This pivot pin ties the two side plates of a clamp handle together and lets another part turn between them. Measured from the outer face of the first plate, that plate is 3 mm thick with a Ø5.5 hole. A 12.6 mm gap follows, then the second plate, also 3 mm, with a Ø4.5 hole. In the gap sits a part 12.3 mm wide, whose two 3 mm cheeks have Ø5.5 holes and must keep turning freely once the pin is fixed. The pin can't turn in or leave the plates. It carries up to 3.3 kN across its axis, shared by both sides. Mounting screws pass close by, so nothing may stand more than 1.45 mm proud of either plate. It sees chips, coolant and occasional oil. There are two in each clamp, 100,000 a year.

The two hole sizes suggest a stepped pin pushed in from one side. At 100,000 a year it is cold headed from stainless 430 wire, which needs no plating on its running surface.

A domed head, Ø8.5 × 1.4 mm, stays inside the 1.45 mm limit. Under it, a knurl of Ø5.58 × 2.7 mm bites into the first plate. The shank is Ø5.42, 0.08 mm loose in the cheeks. It ends in a square shoulder 15.6 mm from the head's face, where the second plate rests. A Ø4.5 tenon goes through that plate and is spun over to a tail of Ø6.5 × 1 mm. The shoulder takes the setting force, so the 12.6 mm gap stays open.

Shear in the tenon is 1,650 / 15.9 = 104 MPa. Bending governs: 1,650 × 3.15 / 15.6 = 333 MPa in the shank, so the wire's drawn strength matters and needs a proof load.

The model, in CadQuery:

```python
"""Long rivet."""

import math

import cadquery as cq

T = 3
SEAM = 0.3  # the cheeks stand two thicknesses and this much apart
PLAY = 0.15  # on each side of the part in the gap
ARM_HALF = SEAM / 2 + T
CHEEK_IN = ARM_HALF
CHEEK_OUT = CHEEK_IN + T
HANDLE_IN = CHEEK_OUT + PLAY
HANDLE_OUT = HANDLE_IN + T
PIVOT_D, TENON_D = 5.5, 4.5  # holes for a rivet's shank and, in the second plate, for its tenon
RIVET_D = PIVOT_D - 0.08  # runs in the reamed and plated cheeks
HEAD_D, HEAD_H = 8.5, 1.4  # an M5 cap head passes straight down beside this height
HEAD_FILLET = 0.2  # lies in the hole's tumbled edge, which is drawn sharp
KNURL_D, KNURL_L = PIVOT_D + 0.08, 2.7  # rolling raises crests on this, which bite into the hole
TENON_PLAY, LEAD_IN = 0.1, 0.4  # before setting
TAIL_D, TAIL_H, TAIL_R = 6.5, 1, 0.5  # spun over


def rivet_shank(grip, spun):
    """Corners from the knurl to the tip. The shoulder carries the second plate, so setting can't pinch the joint."""
    d = TENON_D if spun else TENON_D - TENON_PLAY
    corners = [(KNURL_D / 2, -KNURL_L), (RIVET_D / 2, -T), (RIVET_D / 2, T - grip), (d / 2, T - grip)]
    if spun:
        return corners + [(d / 2, -grip), (TAIL_D / 2, -grip), (TAIL_D / 2, -grip - TAIL_H), (0, -grip - TAIL_H)]
    tip = T - grip - (T * TENON_D**2 + TAIL_H * TAIL_D**2) / d**2
    return corners + [(d / 2, tip + LEAD_IN), (d / 2 - LEAD_IN, tip), (0, tip)]


spun = True
grip = 2 * HANDLE_OUT

# The head is a spherical cap
head_r = ((HEAD_D / 2) ** 2 + HEAD_H**2) / (2 * HEAD_H)
half_angle = math.atan(HEAD_H / (HEAD_D / 2))
head_mid = (head_r * math.sin(half_angle), HEAD_H - head_r * (1 - math.cos(half_angle)))

rivet = (
    cq.Workplane("XZ")
    .moveTo(HEAD_D / 2, 0)
    .lineTo(KNURL_D / 2 + HEAD_FILLET, 0)
    .tangentArcPoint((-HEAD_FILLET, -HEAD_FILLET), relative=True)
    .polyline(rivet_shank(grip, spun), includeCurrent=True)
    .lineTo(0, HEAD_H)
    .threePointArc(head_mid, (HEAD_D / 2, 0))
    .close()
    .revolve(360, (0, 0), (0, 1))
)
if spun:
    rivet = rivet.edges("<Z").fillet(TAIL_R)

result = rivet
```
